When this sewing box is open, its upper trays hang out behind the base. Two legs on the back of the middle tray then stand on the table and carry them.

Heights are from the table, with the box shut; the middle tray is at this same height again when fully open.

- The middle tray's back wall is flat from 66 to 117 mm. For each leg it has two pilot holes for 3.5 x 16 mm wood screws, at 78 and 99 mm, 7.5 mm deep in a 10 mm wall.
- The bottom tray's back, up to 64 mm, is in the same plane. The leg moves up and away from it on opening and must not rub.
- The top tray lands on the rim at 117 mm and reaches out over the leg.
- Load: up to 55 N down each leg.
- 20,000 a year, used indoors on polished tables.

A plain pine bar, 20 x 10 mm and 110 mm long, reaches from the table to 7 mm below the rim, so the top tray passes over it. The load is small: 55 N on the 20 x 9 mm foot is 0.3 MPa along the grain.

The lowest 66 mm of the front face is cut back by 1 mm, which keeps the leg off the bottom tray's varnish. The upper 44 mm stays flat and is glued to the wall.

Two screws, 21 mm apart, stop the leg from turning. Their countersinks are 9 mm wide, so the 7 mm heads sit 1 mm below the surface. That leaves 16 - 9 = 7 mm of screw in the wall, short of its inner face. The bar is sawn from strip and drilled from one side.

CAD program (CadQuery, mm):

```python
"""Leg. Along y from its foot; its face on z = 0 is relieved where it passes the bottom tray."""

import cadquery as cq

BOTTOM_H = 64
LIP = 2
LEG_T = 10
LEG_L, LEG_W, LEG_RELIEF, LEG_SCREW_Z, LEG_SINK = 110, 20, 1, (14, 35), 1
SCREW = dict(d=3.5, length=16, clear=3.8, pilot=2.3, depth=7.5)

relief = cq.Workplane("XY", origin=(0, 0, -LEG_RELIEF)).box(
    LEG_W, BOTTOM_H + LIP, LEG_RELIEF, centered=(True, False, False)
)

leg = (
    cq.Workplane("XY", origin=(0, 0, -LEG_T))
    .box(LEG_W, LEG_L, LEG_T, centered=(True, False, False))
    .cut(relief)
    .copyWorkplane(cq.Workplane("YX", origin=(0, 0, -LEG_T)))
    .pushPoints([(BOTTOM_H + z, 0) for z in LEG_SCREW_Z])
    .cskHole(SCREW["clear"], 2 * (SCREW["d"] + LEG_SINK), 90)
)

result = leg
```
